- The user turns a dosing pump's selector valve with this part and reads from it where the liquid goes: forward to the outlet, or down to the bottle.
- Datum: the valve plug's shoulder, on its horizontal axis, outward positive.
- Plug: 8.8 mm across up to the shoulder, then a knurled stub 6 mm across and 4.8 mm long. A flat, 4.8 mm over, faces the way the handle must point.
- Behind it a fixed boss, about 12.8 mm across, ends at -0.7 mm. Two opposite notches in it, each 135° wide, one centred 45° below forward, are open outward, with their floor at -3.5 mm. They must limit the turn to 90°.
- As the seat wears, plug and handle sink up to 0.7 mm toward the boss.
- Load: up to 0.3 N·m, also at the end stops.
- The bottle collar's top lies 23 mm below the axis.
- Splashes of reagent, 10 to 30 °C.
- Make 1,500 a year.

The handle is a pointer, 14 mm wide at the plug and 7 mm at its tip, so its direction can be read at a glance. Its tip is centred 16 mm out, where 0.3 N·m takes 300 / 16 = 19 N. It reaches 19.5 mm from the axis and swings clear of the collar at 23 mm.

PP stands the splashes and moulds cheaply. The body is hollow from behind with 1.5 mm walls, so most of it cools evenly. Where the teeth join the hub it is 4 to 4.6 mm thick. There it cools last and the face may sink, so the gate belongs near the hub. A hub in the middle has a D-shaped socket, 0.09 mm tight on the stub's diameter. The flat lets it go on one way only.

Two teeth do the stopping. Each spans 45°, so a 135° notch leaves 90° of travel. At 0.3 N·m each takes 300 / (2 x 5.5) = 27 N on about 7.5 mm², under 4 MPa in shear. They end 0.7 mm above the notch floor, which lets the plug sink as its seat wears. They run up to the roof beside the hub, which braces them.

The part in build123d (millimetres):

```python
"""Selector handle. z runs outward along the plug's axis, with the plug's shoulder at z = 21.5; x points to the handle's tip."""

from math import radians, sqrt, tan
from build123d import *

DRAFT = 0.75
PRESS_FIT = 0.047
PLUG_D = 8
NOTCH_Z = 18
PLUG_SHOULDER = 21.5
STUB_D = 6
STUB_FLATS = 4.8
TAKE_UP = 0.7
HANDLE_Z = (PLUG_SHOULDER, 28)
HANDLE_R = (7, 3.5)
HANDLE_L = 16
TOOTH_R, TOOTH_ARC = (4.55, 6.45), 45  # two teeth on the handle stop in two notches of the fixed boss
CUT = Mode.SUBTRACT


def peg(d, start, end, draft=0.0):
    """A pin along z, d across at its start, that narrows toward its end by the draft."""
    pin = Plane((0, 0, start), z_dir=(0, 0, end - start))
    length = abs(end - start)
    return Solid.make_cone(d / 2, d / 2 - length * tan(radians(draft)), length, pin) if draft else Solid.make_cylinder(d / 2, length, pin)


def sectors(radius, arc, start, end):
    """Two opposite sectors about z, each from the flank of a tooth onward."""
    return [Rot(Z=turn - TOOTH_ARC / 2) * Solid.make_cylinder(radius, end - start, Plane((0, 0, start)), arc) for turn in (0, 180)]


def handle_body(wall=0.0):
    (big, small), lean = [r - wall for r in HANDLE_R], (HANDLE_R[0] - HANDLE_R[1]) / HANDLE_L
    rise = sqrt(1 - lean**2)
    with BuildPart() as body:
        with BuildSketch(Plane.XY.offset(HANDLE_Z[0])):
            Circle(big)
            with Locations((HANDLE_L, 0)):
                Circle(small)
            Polygon(*[(x + r * lean, side * r * rise) for x, r, side in ((0, big, -1), (HANDLE_L, small, -1), (HANDLE_L, small, 1), (0, big, 1))], align=None)
        extrude(amount=HANDLE_Z[1] - HANDLE_Z[0] - wall, taper=1.5)
    return body.part


roof = HANDLE_Z[1] - 1.5
with BuildPart() as handle:
    add(handle_body())
    fillet(handle.faces().sort_by(Axis.Z)[-1].edges(), 1)
    add(handle_body(1.5), mode=CUT)
    add(peg(9.4, roof, PLUG_SHOULDER, DRAFT))
    for tooth in sectors(TOOTH_R[1], TOOTH_ARC, NOTCH_Z, roof):
        root = (tooth - peg(2 * TOOTH_R[0], NOTCH_Z, roof)).faces().sort_by(Axis.Z)[-1]
        extrude(-root, roof - NOTCH_Z - TAKE_UP, taper=0.55)
    socket = peg(STUB_D - 2 * PRESS_FIT, PLUG_SHOULDER, roof)  # on the plug's knurled stub
    add(socket - Pos(STUB_FLATS - STUB_D / 2, -PLUG_D, PLUG_SHOULDER) * Solid.make_box(PLUG_D, 2 * PLUG_D, PLUG_D), mode=CUT)

result = handle.part
```
